Our vacuum pump for ion implanters freezes gas on cold metal. This part is the shield near 80 K. It catches water vapour and keeps room heat off an array below 20 K inside it.

Datum: the refrigerator's first heat station, a flat 74 mm face on the pump's axis. Clock positions are seen from the inlet.

- Station: six M3 threads on 66 mm, at the odd hours. A 4 mm slot for sensor leads runs outward at 6 o'clock from 30 mm off the axis. Indium foil, 0.1 mm thick, lies between the station and the shield.
- The shield slides on from the inlet, over a 46 mm second station and the laid leads.
- Vessel: 200.2 mm inside; inlet face 180 mm in front.
- Array: 132 mm across.
- Warm purge tube: 6.35 mm, 78 mm off the axis at 3 o'clock.
- Louvre brackets at 12, 3, 6 and 9 o'clock: 3 mm rivets 150.9 and 158.9 mm in front.

Up to 14.5 W arrives at the mouth. High vacuum, no paint. 600 a year, without moulds.

The shield must carry 14.5 W from its mouth to the station with little rise in temperature, so it is copper. A wall of 1.5 mm has a section of 893 mm². At 500 W/m K it loses 14.5 × 0.172 / (500 × 0.000893) = 5.6 K, and the floor adds about 3 K.

It is a straight cup, 188 mm inside and 172 mm deep, with an 8 mm inside corner. That spins over a plain mandrel, which suits 600 a year. Outside it measures 191 mm, which leaves 4.6 mm to the warm vessel. The rim ends 6.4 mm behind the inlet face.

The 50 mm centre hole passes the 46 mm second station. A 10 mm hole breaks into it at 6 o'clock, so the shield slides on over the leads. The 12 mm purge hole keeps 2.8 mm clear of the warm tube.

The outside is nickel-plated to reflect heat from the vessel. The inside is blackened, without paint, to absorb what comes through the inlet before it reaches the array.

The model, in CadQuery:

```python
"""Shield. z = 0 is the floor's inner face, 1.6 mm in front of the station's face; z points to the inlet, x to 12 o'clock."""

from math import cos, radians, sin
import cadquery as cq

CLEAR = {3: 3.4, 4: 4.5, 5: 5.5, 6: 6.6}  # clearance holes by screw size
FOIL = 0.1
TEE_Y = -78
STATION1_X = 180
SLEEVE1_D = 58
STATION1_PCD = 66
SHIELD = dict(hole=50, rim=188, depth=172, t=1.5, bend=8)
SPIDER_X = 8
SPIDER_T = 2
RIVET_HOLE = 3.1
RIVETS = (11, 19)
BRACKET_X = SPIDER_X + SPIDER_T + FOIL
SHIELD_X = STATION1_X - FOIL - SHIELD["t"]
PURGE_HOLE = 12
WIRE_HOLE = 10


def circle_of(d, n, start=0):
    return [(d / 2 * cos(radians(start + 360 * k / n)), d / 2 * sin(radians(start + 360 * k / n))) for k in range(n)]


def dish(hole, rim, depth, t, bend):
    r = rim / 2
    return (
        cq.Workplane("XZ")
        .moveTo(hole / 2, 0)
        .lineTo(r - bend, 0)
        .tangentArcPoint((r, bend), relative=False)
        .lineTo(r, depth)
        .lineTo(r + t, depth)
        .lineTo(r + t, bend)
        .tangentArcPoint((r - bend, -t), relative=False)
        .lineTo(hole / 2, -t)
        .close()
        .revolve(360, (0, 0, 0), (0, 1, 0))
    )


STATION1_HOLES = [(CLEAR[3], circle_of(STATION1_PCD, 6, 30)), (WIRE_HOLE, [(-SLEEVE1_D / 2, 0)])]
SHIELD_HOLES = [*STATION1_HOLES, (PURGE_HOLE, [(0, TEE_Y)])]

result = dish(**SHIELD)
for d, places in SHIELD_HOLES:
    result = result.cut(cq.Workplane("XY").pushPoints(places).circle(d / 2).extrude(-SHIELD["t"]))

rivets = [(0, SHIELD_X - BRACKET_X - z) for z in RIVETS]
for plane in ("YZ", "XZ"):
    result = result.cut(
        cq.Workplane(plane).pushPoints(rivets).circle(RIVET_HOLE / 2).extrude(SHIELD["rim"], both=True)
    )
```
